A sleeved busway conductor of about 1.2 kg rests on two supports and has to stay down on them, and at the middle of its travel, while the section is carried and hung. Above each support a small piece presses on its upper edge, which is 4.5 mm wide. The pocket for it is 21 mm long and 4.8 wide, and its floor lies 2 mm above that edge. The push should be 5 to 12 N, since the conductor must still slide 8 mm each way under it as it warms to about 80 C. The piece must stay in its pocket when the support is turned over for assembly, and must not feed a fire. 20,000 are used a year.

A moulded spring finger would set the push by a small deflection, and would vary with every tolerance. Foam is softer and forgives more.

I use a strip 3 mm thick, squeezed to 2 in the pocket. Firm closed-cell silicone foam gives about 0.1 MPa at that squeeze, so 20 x 4 mm presses with 0.1 x 80 = 8 N, in the middle of the range. Silicone stands 80 C for years, and a V-0 grade won't feed a fire.

The 20 mm length leaves 1 mm in the pocket, and the 4 mm width leaves the foam room to bulge. An adhesive back holds it while the support is turned over. The plain rectangle comes off a steel-rule die, many at a stroke.

The part in CadQuery (millimetres):

```python
"""Cushion. Foam strip at its free thickness, with its adhesive back on z = 0."""

import cadquery as cq

CUSHION_LENGTH = 20
CUSHION_WIDTH = 4
CUSHION_THICK = 3

result = cq.Workplane("XY").box(
    CUSHION_LENGTH, CUSHION_WIDTH, CUSHION_THICK, centered=(True, True, False)
)
```
